Over the left tyres of an outdoor robot, a box holds network units. In mm: x from centre, y rearward from 195 behind the front axle, z from the ground.

- Hull wall, outer face x 183: rivets at z 371.5, y -230, -90, 50, 190. Its tab behind y 275: rivets at x 193.5, z 385, 470.
- A slanting sheet closes the front, from x 187, y -334 to x 285, y -201 at z 359. Rivets in the floor at (210, -284) and (257, -220); in the outer wall, four evenly from y -193, z 374 to y -231, z 477.
- Lid frame, underside z 494.5, falling 15° ahead of y -203: M5 screws at x 273.5, y -150 to 250, every 100. Lid edge x 286.
- Tyres reach z 316.
- Units, 0.42 kg, M4 threads below: x 233, y -140, -60, 105, 225. Bumps triple their weight.
- Spray from below; two a year.

Spray comes from below, so I want no seam along the outer lower edge. Floor, outer wall and rear wall are folded from one 2 mm 5052 blank, together with a 17 mm upright flange that rivets to the hull.

The floor's underside is at 359 mm, 43 mm above the tyres. The outer face is at 285 mm, 1 mm inside the lid's edge. Of the part's own corners, only the upright rear one is a joint: a tab on the outer wall lies inside the rear wall, and two rivets hold it.

The hull flange runs to 1 mm from the rear bend; ending 16 mm short, it would leave a slot 4 mm wide beside the hull. In front it stops at y -320, because further on it would meet a rivet head on the hull. From there the floor itself runs on flat, 0.4 mm from the hull, where a straight edge would leave a second such slot, 14 mm long.

Reliefs leave holes of up to 8 mm at the front end of the hull flange, at both ends of the outer lower bend, at the hull end of the rear lower bend, at the top of the rear wall's two sides, and in the outer wall's top edge at y -200. I bed the riveted laps in polyurethane sealant. Once the lid frame is bonded on, all these openings are filled with it over tape, and so are the gap beside the floor, the opening under the slanting sheet's corner at the hull, the 0.4 mm slit between that sheet's edge and the hull, and the small holes at its two upper corners. That leaves the spray no open hole.

The outer wall's top edge turns inward and carries five clinch nuts for the lid. Like any straight bend it cannot follow the falling front of the lid, so it ends at y -198 and the edge ahead is plain.

The units weigh little, 12 N at three times their weight, so the floor needs no ribs. They are screwed from below through 4.5 mm holes.

The model, in build123d:

```python
"""Left side box."""

import math
from functools import cache
from build123d import *

HULL_HALF = 183
SHEET = 2
BEND_R = 2
LIP = 17
BEND = SHEET + BEND_R
LEAN = 20
LEAN_FOOT = (-303, 252)
BOX_HALF = 285
BOX_Z = 359
BOX_REAR = 275
CHEEK_ANGLE = 52
BOX_RIVET_BACK = 145
BOX_RIVET_FIRST = 77
BOX_RIVET_PITCH = 36.5
BOX_RIVET_COUNT = 4
SEAM_RIVET_Y = (-230, -90, 50, 190)
TAB_RIVET_Z = (385, 470)
WALL_GAP = 0.4
TAB_PLAY = 0.04
CHEEK_RIVET_AT = (-25, 55)
LID_Z = 500
KINK_Y = -204
SLOPE = 15
GASKET_GAP = 2  # the lid seats on spacers that lie in its gasket
FRAME_T = 1.5  # the rim frame is bonded onto all the walls, and gives the lid one unbroken seat
RIM_DEPTH = SHEET + GASKET_GAP + FRAME_T
RIM_Z = LID_Z - RIM_DEPTH
WALL_TOP = RIM_Z - WALL_GAP
TAB_SPAN = (BOX_Z + 2 * BEND, RIM_Z - 2 * BEND)  # of the two tabs that hold a side box's rear wall
LID_SCREW_IN = 7.5
RIM_SPAN = (-198, 268)
LID_SCREW_Y = (-150, -50, 50, 150, 250)
CLEAR = {3: 3.4, 4: 4.5, 5: 5.5, 6: 6.6, 8: 9}
RIVET_HOLE = 4.2
CLINCH_HOLE = 6.4
X, Y, Z = Vector(1, 0, 0), Vector(0, 1, 0), Vector(0, 0, 1)
HANGING = (Align.CENTER, Align.CENTER, Align.MAX)
FLIP = Rot(180, 0, 0)


def sin(degrees):
    return math.sin(math.radians(degrees))


def cos(degrees):
    return math.cos(math.radians(degrees))


def facing(point, way=Z, along=None):
    """The place at point whose z points along way."""
    return Plane(origin=point, x_dir=along, z_dir=way).location


def on(place, points, z=0):
    return [place * Pos(x, y, z) for x, y in points]


def at(points, z=0):
    return on(Pos(), points, z)


def grid(xs, ys):
    return [(x, y) for x in xs for y in ys]


def both(size):
    return (-size, size)


def meet(a, b, c):
    """The point that three planes share."""
    terms = [q.z_dir.cross(r.z_dir) * p.origin.dot(p.z_dir) for p, q, r in ((a, b, c), (b, c, a), (c, a, b))]
    return sum(terms, Vector()) / a.z_dir.dot(b.z_dir.cross(c.z_dir))


def fold(plane, a, b, angle, t=SHEET, r=BEND_R):
    """For a bend on the edge a-b (sheet on its left): the edge's plane, the bend's axis and the plane of the leg, y outward."""
    a, b = plane.from_local_coords(tuple(a)), plane.from_local_coords(tuple(b))
    edge = Plane(origin=(a + b) / 2, x_dir=a - b, z_dir=plane.z_dir)
    radius = t + r if angle > 0 else -r
    leg = Plane(edge.location * Pos(0, 0, radius) * Rot(angle, 0, 0) * Pos(0, 0, -radius))
    return edge, Axis(edge.from_local_coords((0, 0, radius)), edge.x_dir * math.copysign(1, angle)), leg


FRONT = Plane(origin=(0, *LEAN_FOOT), x_dir=X, z_dir=(0, -cos(LEAN), -sin(LEAN)))
RAMP = Plane(origin=(0, KINK_Y, LID_Z), x_dir=X, z_dir=(0, -sin(SLOPE), cos(SLOPE)))
RAMP_RIM = RAMP.offset(-RIM_DEPTH)
BOX_WALL = Plane.YZ.offset(BOX_HALF - SHEET)
BOX_FLOOR = Plane.XY.offset(BOX_Z)
CHEEK = Plane(FRONT.location * Pos(HULL_HALF, 0, -SHEET) * Rot(0, 180 + CHEEK_ANGLE, 0))


def bend_start(sheet, face):
    """The plane that cuts a sheet where its bend toward face begins; both look inward."""
    return face.offset(BEND * (1 - sheet.z_dir.dot(face.z_dir)))


def corner(sheet, a, b):
    point = sheet.to_local_coords(meet(sheet, a, b))
    return Vector(point.X, point.Y)


def cheek_edges():
    """The cheek's corners, and its flanges toward the box's floor, the lid and the box's wall: edge and angle."""
    floor, lid, wall = BOX_FLOOR.offset(SHEET), -RAMP_RIM, -BOX_WALL
    low, high, out = (bend_start(CHEEK, face) for face in (floor, lid, wall))
    hull = Plane.YZ.offset(HULL_HALF + SHEET)
    a, b, c, d = (corner(CHEEK, *pair) for pair in ((low, out), (low, hull), (high, hull), (high, out)))
    flanges = ((a, b, 5, 9, floor), (c, d, 3, 1, lid), (d, a, 1, 1, wall))
    return (a, b, c, d), [(p + (q - p).normalized() * start, q - (q - p).normalized() * end, CHEEK.z_dir.get_angle(face.z_dir))
                          for p, q, start, end, face in flanges]


CHEEK_CORNERS, CHEEK_FLANGES = cheek_edges()
BOX_RIVETS = [facing(FRONT.from_local_coords((BOX_HALF, BOX_RIVET_FIRST + k * BOX_RIVET_PITCH, -BOX_RIVET_BACK)), X)
              for k in range(BOX_RIVET_COUNT)]
CHEEK_RIVETS = on(fold(CHEEK, *CHEEK_FLANGES[0])[2].location * Pos(0, 0, -SHEET) * FLIP, grid(CHEEK_RIVET_AT, [-LIP / 2]))
SEAM_RIVETS = [facing((HULL_HALF - SHEET, y, BOX_Z + BEND + LIP / 2), -X) for y in SEAM_RIVET_Y]
TAB_RIVETS = [facing((HULL_HALF + BEND_R + LIP / 2, BOX_REAR + SHEET, z), Y) for z in TAB_RIVET_Z]
WALL_RIVETS = [facing((BOX_HALF - BEND - LIP / 2, BOX_REAR, z), Y) for z in TAB_RIVET_Z]
SIDE_SEATS = [facing((x, 0, RIM_Z), Z, Y) for x in (HULL_HALF + BEND_R + LID_SCREW_IN, BOX_HALF - BEND - LID_SCREW_IN)]
HULL_NUTS, BOX_NUTS = (on(seat, grid(LID_SCREW_Y, [0])) for seat in SIDE_SEATS)
RECEIVER = (56, 100, 26)
NET_SWITCH = (56, 140, 28)
BOX_MID = 233
RECEIVER_AT, NET_SWITCH_AT = at(grid([BOX_MID], (-100, 165)), BOX_Z + SHEET)


def base_holes(size):
    """The M4 holes in a unit's underside."""
    return grid([0], both(size[1] / 2 - 10))


def outline(points, plane=Plane.XY):
    return Face(Wire.make_polygon([plane.from_local_coords(tuple(point)) for point in points]))


def rectangle(x0, x1, y0, y1):
    return [(x0, y0), (x1, y0), (x1, y1), (x0, y1)]


def panel(plane, points, t=SHEET):
    extrude(outline(points, plane), t, dir=plane.z_dir)


def flange(plane, a, b, angle, leg=0, inset=(0, 0), t=SHEET, r=BEND_R):
    """Bends the sheet on its edge a-b, and adds a flat leg whose ends draw in by inset."""
    edge, axis, beyond = fold(plane, a, b, angle, t, r)
    half = math.dist(tuple(a)[:2], tuple(b)[:2]) / 2
    revolve(outline([(-half, 0, 0), (half, 0, 0), (half, 0, t), (-half, 0, t)], edge), axis, abs(angle))
    if leg:
        panel(beyond, [(-half, 0), (half, 0), (half - inset[0], leg), (inset[1] - half, leg)], t)
    return beyond


def holes(places, d, depth):
    with Locations(*places):
        Cylinder(d / 2, depth, align=HANGING, mode=Mode.SUBTRACT)


def rim_edge(sheet, front, rear):
    """The top edge of an upright wall, rear to front: the root of its flange, a relief, and the slope under the lid."""
    root, relief = RIM_Z - BEND, RIM_SPAN[0] - 3
    return [(rear, root), (RIM_SPAN[0], root), (RIM_SPAN[0], root - 2), (relief, root - 2), (relief, RIM_Z),
            corner(sheet, Plane.XY.offset(RIM_Z), RAMP_RIM), corner(sheet, front, RAMP_RIM)]


RIM_ROOT = ((RIM_SPAN[1], RIM_Z - BEND), (RIM_SPAN[0], RIM_Z - BEND))
LEFT_UNIT_SCREWS = on(RECEIVER_AT, base_holes(RECEIVER)) + on(NET_SWITCH_AT, base_holes(NET_SWITCH))


@cache
def side_box():
    inner, outer, rear, root = HULL_HALF + BEND, BOX_HALF - BEND, BOX_REAR - BEND, BOX_Z + BEND
    toe, tip, elbow = (corner(BOX_FLOOR, CHEEK, Plane.YZ.offset(x)) for x in (HULL_HALF + WALL_GAP, inner, outer))
    heel = corner(BOX_WALL.offset(SHEET), CHEEK, Plane.XY.offset(root))
    front = FRONT.offset(FRONT.to_local_coords(Vector(0, heel.X, root)).Z)
    wall_end = rear - SHEET - TAB_PLAY
    with BuildPart() as part:
        # Ahead of the hull flange the floor itself reaches the hull; the sealant in laps and reliefs is not drawn
        panel(BOX_FLOOR, [toe, elbow, (outer, rear), (inner, rear), (inner, tip.Y + 11), (toe.X, tip.Y + 11)])
        flange(BOX_FLOOR, (outer, heel.X + 1), (outer, wall_end - 1), 90)
        flange(BOX_FLOOR, (outer - 1, rear), (inner + 1, rear), 90)
        flange(BOX_FLOOR, (inner, rear - 1), (inner, tip.Y + 14), 90, LIP)
        panel(BOX_WALL, [heel, (wall_end, root), *rim_edge(BOX_WALL, front, wall_end)])
        flange(BOX_WALL, *RIM_ROOT, -90, LIP)
        flange(BOX_WALL, *grid([wall_end], TAB_SPAN), -90, LIP)
        panel(Plane.XZ.offset(-BOX_REAR), rectangle(HULL_HALF + BEND_R + WALL_GAP, outer, root, WALL_TOP))
        holes(BOX_RIVETS + CHEEK_RIVETS + SEAM_RIVETS + TAB_RIVETS + WALL_RIVETS, RIVET_HOLE, 2 * SHEET + TAB_PLAY)
        holes(BOX_NUTS, CLINCH_HOLE, SHEET)
    return part.part


with BuildPart() as part:
    add(side_box())
    holes(LEFT_UNIT_SCREWS, CLEAR[4], SHEET)

result = part.part
```
